This part carries a whole seeding head from two lifting carriages. Positions are (x, z) in mm from the seed drum's axis.

- Carriages: M8 threads at (±45, ±60).
- Shaft bearing, bore 20, on the outer face: M8 bolts at (±35.5, 0).
- Three 20 mm square cross bars with M8 end threads: (-137.1, 10.2), (-114.2, -50.8), (128, -76). The first two must keep their angle, by 3 mm pins at (-138.7, 19.3), (-135.5, 1.2) and (-110.9, -42.3), (-117.5, -59.4).
- Air bars, M6: (-60.3, 77.2), (-41.4, 88.8).
- Floating valve plate inside: fixed 6 mm dowels at (±62, 0).
- Hoses to it: 14 mm at (0, ±40); 6 mm at (-69.4, -30.9), (-71.4, 26).

The head's 200 N acts 220 mm inward. Humid air; 60 a year.

Every neighbour meets this part on one of two parallel faces, so it can be a flat plate. Its outline, 288 x 192 mm, follows the outermost holes, with the two corners on the -x side cut off.

The overhang gives 200 N x 0.22 m = 44 N m. Across the shaft, where the holes leave about 230 mm of width, 9.53 mm plate has a modulus of about 3,500 mm³, so the mean stress is 13 MPa. The thickness also gives the bearing's M8 bolts a full diameter of thread in aluminium.

The 6061-T6 plate is laser cut, then the holes that locate parts are drilled under size and reamed: 5.97 mm for the valve's dowels and 2.97 mm for the bars' pins, both a light press. Screws get normal clearance, since pins place the two bars that must keep their angle. The shaft hole is 26 mm. Hoses pass with room to move: 17 mm holes for the 14 mm ones and 12 mm for the 6 mm ones. Anodising protects the plate in humid air.

CAD program (OpenSCAD, mm):

```openscad
// Near drum plate.

$fn = 96;

SIDES = [-1, 1];
SKIN = 1.52;
PLATE = 6.35;
THICK = 9.53;
CLEAR_6 = 6.6;
CLEAR_8 = 9;
SHAFT_HOLE = 26;
EAR = 71;
DUCT_R = 76;
CARRIAGE_DZ = 60;
CARRIAGE_SCREW_X = 45;
PORT_R = 40;
PIN_R = 62;
RELEASE_AT = -90;
BLEED_AT = 160;
DOWEL_HOLE = 5.97;
BAR_PIN_HOLE = 2.97;
BAR_PIN_AT = 6.5;
AIR_BARS = [128, 115];
AIR_R = 98;
TROUGH_AT = 170;
TROUGH_R = 88.5;
TROUGH_SLOPE = 35;
MOUNT_U = 38;
MOUNT_H = 15;
HEAD_BAR = 20;
// the cleaning blast goes into the wiper, away from the sown cells
WIPER_AT = 204;
WIPER_R = 125;
REAR_BAR = [128, -76];

function polar(r, angle) = r * [cos(angle), sin(angle)];

// The four corners of a pattern dx by dy.
function corners(dx, dy) = [for (a = SIDES, b = SIDES) [a * dx / 2, b * dy / 2]];

// x and z of a place on the trough's floor, from the drum's axis: u up the slope from the lip, w off its upper face.
function trough_place(u = 0, w = 0) =
    polar(TROUGH_R, TROUGH_AT) + polar(u, 180 - TROUGH_SLOPE) + polar(w, 90 - TROUGH_SLOPE);

// The square bars between the head's plates: under the trough, behind the wiper, and low at the rear, clear of the drum's way out.
head_bars = [
    trough_place(MOUNT_U, -SKIN - MOUNT_H - PLATE - HEAD_BAR / 2),
    polar(WIPER_R, WIPER_AT),
    REAR_BAR
];
bar_angles = [90 - TROUGH_SLOPE, WIPER_AT - 180];

// x and z of the pins that place and clock the trough's bar and the wiper's.
bar_pins = [
    for (i = [0, 1], s = SIDES)
        head_bars[i] + s * polar(BAR_PIN_AT * sqrt(2), bar_angles[i] + 45)
];

// x, z and thread of the vacuum, release, cleaning and bleed ports.
valve_ports = [
    [[0, PORT_R], 10],
    [polar(PORT_R, RELEASE_AT), 10],
    [polar(DUCT_R, WIPER_AT), 5],
    [polar(DUCT_R, BLEED_AT), 5]
];

module through(d, places) {
    for (p = places)
        translate(p) circle(d = d);
}

// An outline with its corners rounded.
module rounded(outline, r) {
    offset(r = r) offset(delta = -r) polygon(outline);
}

// The shaft hole and the two threads of a flange bearing.
module ears() {
    through(SHAFT_HOLE, [[0, 0]]);
    through(8, [for (s = SIDES) [s * EAR / 2, 0]]);
}

module drum_plate() {
    rotate([90, 0, 0])
        linear_extrude(height = THICK, center = true)
            difference() {
                rounded([[-148, -55], [-113, -90], [140, -90], [140, 95],
                         [-30, 102], [-80, 102], [-148, 34]], 8);
                ears();
                through(CLEAR_8, head_bars);
                through(BAR_PIN_HOLE, bar_pins);
                through(CLEAR_8, corners(2 * CARRIAGE_SCREW_X, 2 * CARRIAGE_DZ));
                through(DOWEL_HOLE, [for (s = SIDES) [s * PIN_R, 0]]);
                through(CLEAR_6, [for (a = AIR_BARS) polar(AIR_R, a)]);
                for (port = valve_ports)
                    through(port[1] + 7, [port[0]]);
            }
}

drum_plate();
```
